- A 49 kg humanoid robot hangs from a hoist by two of these, one at each shoulder. If a sling slips, one takes it all with a jerk, which counts double: 2 x 49 kg x 9.81 m/s² = 960 N.
- Datum: the robot's middle for x, and the upper face of the torso's top plate for z.
- The top plate is 10 mm thick. Its front edge has M5 threads at x 64 and 84, z -5.
- The hoist's shackles have 12 mm pins, which lie fore and aft.
- A chest unit stands in front of the torso out to x 56, and the shoulder joint begins at x 110.
- Indoor use; two a year.

The top plate offers only its front edge, so the lug is an upright plate screwed flat against it. It is laser-cut from 6 mm 6061. The 12.5 mm shackle hole lies at x 74, midway between the two M5 screws, so both share the pull equally.

The least metal beside the hole is 4.8 mm: 960 N / (2 x 4.8 x 6 mm²) = 17 MPa. The inner edge at x 57.5 clears the chest unit by 1.5 mm. Both faces are plain, so the same piece turned over serves the other shoulder. Below the screws the plate runs on as a tail with a 20 x 14 mm window.

The hole's centre stands 16 mm above the top plate, which makes room for shackle eyes of up to 32 mm across. Forged shackles with 12 mm pins have eyes of 24 mm or more: with the hole only 10 mm up, they would foul the top plate by at least 2 mm.

CAD program (FreeCAD, mm):

```python
"""Lifting lug. The upper face of the torso's top plate lies at z = 308."""

import math

import FreeCAD as App
import Part
from FreeCAD import Vector

Y = Vector(0, 1, 0)
CLEARANCE = {3: 3.4, 4: 4.5, 5: 5.5, 6: 6.6}


def drill(shape, places, diameter, depth):
    """Holes from the places toward the front."""
    return shape.cut([Part.makeCylinder(diameter / 2, depth, p, Y * -1) for p in places])


def outline(y, corners):
    """A face at y through (x, z, radius) corners."""
    points = [Vector(x, y, z) for x, z, radius in corners]
    arcs = []
    for i, p in enumerate(points):
        radius = corners[i][2]
        to_last = (points[i - 1] - p).normalize()
        to_next = (points[(i + 1) % len(points)] - p).normalize()
        half = to_last.getAngle(to_next) / 2
        setback = radius / math.tan(half)
        inward = (to_last + to_next).normalize()
        middle = p + inward * (radius / math.sin(half) - radius)
        arcs.append((p + to_last * setback, middle, p + to_next * setback))

    edges = []
    for i, (start, middle, end) in enumerate(arcs):
        edges.append(Part.Arc(start, middle, end).toShape())
        edges.append(Part.LineSegment(end, arcs[(i + 1) % len(arcs)][0]).toShape())
    return Part.Face(Part.Wire(edges))


def window(y, x0, x1, z0, z1, radius=5.5):
    return outline(y, [(x0, z0, radius), (x1, z0, radius), (x1, z1, radius), (x0, z1, radius)])


SIDE_T = 6
TORSO_FRONT = -44
TOP_Z = 298
TOP_T = 10
LUG_X = 74  # the shackle's hole, between the two screws
LUG_SCREWS = [Vector(x, TORSO_FRONT, TOP_Z + TOP_T / 2) for x in (LUG_X - 10, LUG_X + 10)]
CHEST_HALF = 56

lug = outline(
    TORSO_FRONT,
    [(CHEST_HALF + 1.5, 272, 3), (92, 272, 3), (90, 312, 8), (80, 340, 4), (CHEST_HALF + 1.5, 328, 3)],
).extrude(Y * -SIDE_T)
lug = lug.cut(window(TORSO_FRONT, 64, 84, 279, 293, 4).extrude(Y * -SIDE_T))
lug = drill(lug, [Vector(LUG_X, TORSO_FRONT, 324)], 12.5, SIDE_T)  # for the hoist's shackle, whose eyes clear the top plate
lug = drill(lug, LUG_SCREWS, CLEARANCE[5], SIDE_T)

result = lug
Part.show(result)
```
